This part limits how a joystick leans and sets whether it works in eight, four or two directions; an operator changes the setting with a screwdriver and no spare parts. It lies under a steel plate, 22.2 mm below the stick's pivot, on two collars 4.9 mm across and 1.3 mm high, tapped M3, at (-15.7, 2.3) and (19.3, 8.5) from the stick's axis. A 12 mm round nylon nose comes down through it. Switches on the x and y axes close at 6.4 degrees of lean, or anywhere from 4.2 to 8.5 with their scatter of 0.4 mm either way at the plunger: eight-way play stops at 10 degrees to each side, four-way play must keep diagonals from closing two switches, and two-way play runs along x. The nose pushes with up to 198 N over a million cycles, the part must stay within a 120 mm square centred on the stick, and 60,000 are made a year.

Three openings in one plate avoid spare parts. A square, a diamond and a slot lie 15.5 mm from a common centre, with three screw holes 20.5 mm from it, so a third of a turn brings the next opening round the nose. The holes are skewed by 10 degrees so that the plate fits one way up only.

At the lower face the square measures 12 / cos 10° + 2 x 25.2 x tan 10° = 21.1 mm. The diamond is 17.4 mm and stops at 6 degrees, which is 4.2 toward each switch and 8.5 in the corners. At 7 degrees it would allow 5 toward each switch, short of 6.4 but not of 4.2, and a diagonal could close two early switches. A diamond's corners reach only twice as far as its sides allow toward each switch, so a scatter of 0.4 mm, from 4.2 to 8.5, leaves it no room. The engineer who orders the switches is therefore asked to have them held to 0.3 mm either way. They then close between 4.7 and 8.0: a diagonal can't close two, and the straight directions still close. The walls that end the throw lean with the nose, so it meets them along a line and not on an edge.

It is moulded in acetal, which slides well against nylon, 3 mm thick and 60 mm square. Seats 5 mm wide and 1.4 mm deep drop over the collars, which then take the side load.

The model, in CadQuery:

```python
"""Restrictor. A square gate for eight ways, a diamond for four, a slot for two; a third of a turn brings the next one round the nose. The origin is the centre that the gates lie round, at the lower face; in place it lies 15.5 mm from the stick's axis, toward +y."""

from math import cos, radians, tan
import cadquery as cq

DRAFT = 0.5
SHEET = 1.52                # 16 gauge
PLAY, FIT = 0.2, 0.1        # loose fits; seats that locate
THROW, FOUR_WAY_THROW = 10, 6       # degrees from the middle to each side of the square and the diamond gate
BASE_H = 13
SWITCH_T = 10.3
GUIDE_T = 1.9
GATE_W, GATE_T, GATE_R, GATE_Y = 60, 3, 17, -5
GATE_AT = 15.5              # from each of the three gates to the centre that they lie round
GATE_SCREW_AT, GATE_SCREW_SKEW = 20.5, 10       # the skew lets the restrictor fit one way up only
GATE_SCREW_D, GATE_HOLE_D = 3, 3.4
THREAD_COLLAR_H = 1.3
PIVOT_DEPTH = 4.5
NOSE_D = 12
PLATE_TOP = 35.5
BASE_TOP = PLATE_TOP - SHEET
BASE_Z = BASE_TOP - BASE_H
SWITCH_Z = BASE_Z - SWITCH_T
GUIDE_Z = SWITCH_Z - GUIDE_T
GATE_Z = GUIDE_Z - GATE_T
PIVOT_Z = PLATE_TOP - PIVOT_DEPTH
THREAD_COLLAR_D = GATE_SCREW_D + GUIDE_T


def slope(height, angle=DRAFT):
    return height * tan(radians(angle))


def rounded_rect(width, height, radius):
    return cq.Sketch().rect(width, height).vertices().fillet(radius)


def gate_width(throw):
    """Across the restrictor's lower face, for a nose that leans so far each way."""
    return NOSE_D / cos(radians(throw)) + 2 * slope(PIVOT_Z - GATE_Z, throw)


# Place round the centre, turn on the spot, width, throw
gates = [(-90, 0, gate_width(THROW), THROW),
         (30, 45, gate_width(FOUR_WAY_THROW), FOUR_WAY_THROW),
         (150, 0, NOSE_D + 2 * (PLAY + slope(GATE_T, THROW)), THROW)]
seat_r = (THREAD_COLLAR_D + FIT) / 2

restrictor = (
    cq.Workplane("XY", origin=(0, GATE_Y, 0))
    .placeSketch(rounded_rect(GATE_W, GATE_W, GATE_R))
    .extrude(GATE_T, taper=2 * DRAFT)
)

# The gates' walls lean as the actuator's nose does when it meets them
for angle, turn, width, throw in gates:
    gate = (
        cq.Workplane("XY")
        .placeSketch(rounded_rect(width, gate_width(throw), NOSE_D / 2))
        .extrude(GATE_T, taper=throw)
        .rotate((0, 0, 0), (0, 0, 1), turn)
        .translate((GATE_AT, 0, 0))
        .rotate((0, 0, 0), (0, 0, 1), angle)
    )
    restrictor = restrictor.cut(gate)

# Screw holes, with seats for the guide plate's collars
restrictor = (
    restrictor.faces(">Z").workplane(origin=(0, 0, GATE_T))
    .polarArray(GATE_SCREW_AT, 90 + GATE_SCREW_SKEW, 360, 3)
    .cboreHole(GATE_HOLE_D, 2 * seat_r, THREAD_COLLAR_H + FIT)
    .faces(">Z").edges("%CIRCLE").edges(cq.selectors.RadiusNthSelector(0))
    .chamfer(PLAY)
)

result = restrictor
```
